Each end of an outdoor robot's bolted frame has open slots through which spray could creep inside. Design the piece that shuts them. The frame's end is one flush vertical face, 425 mm wide and 25 mm high. Measured from its middle, the open ends of two 25 mm square slotted bars are centred at ±200 mm; between them lies the side of a third bar, with a 6.5 mm slot along it. A gasket on top of the frame overhangs this face by 3 mm and must close on the new piece. It sees splashing water and -20 to 50 °C but carries no load. The robots need 60 a year.

The face is flat and nothing presses on it, so one strip can close every slot at once; separate plugs would leave several joints to miss. I make it 425 x 25 mm, the full size of the frame's end, with 1 mm corner radii.

Closed-cell foam doesn't soak up water, and a self-adhesive back holds it without screws. The adhesive grips the side of the middle bar along most of its length, and the webs at the two open bar ends. The strip is 3 mm thick, which brings its outer face level with the overhanging gasket, so the gasket covers its whole top edge.

The outline is laser-cut from sheet. That needs no tool and leaves nothing to trim at assembly.

The part in build123d (millimetres):

```python
"""Frame seal. Shuts the slots at each end of the frame."""

from build123d import *

PROFILE = 25
FRAME_SEAL_T = 3
RAIL_Y = 200


def outline(corners, plane=Plane.XY, grow=0):
    """A face from corners (x, y) or (x, y, radius), grown all round."""
    with BuildSketch() as sketch:
        Polygon(*[corner[:2] for corner in corners], align=None)
        for x, y, radius in (corner for corner in corners if len(corner) > 2):
            fillet(sketch.vertices().sort_by_distance((x, y, 0))[0], radius)
        if grow:
            offset(amount=grow)
    return plane * sketch.sketch


def rectangle(size, radius=0, at=(0, 0)):
    corners = [(at[0] + sx * size[0] / 2, at[1] + sy * size[1] / 2) for sx, sy in ((1, -1), (1, 1), (-1, 1), (-1, -1))]
    return [(*corner, radius) for corner in corners] if radius else corners


with BuildPart() as seal:
    extrude(outline(rectangle((2 * RAIL_Y + PROFILE, PROFILE), 1)), FRAME_SEAL_T)

result = seal.part
```
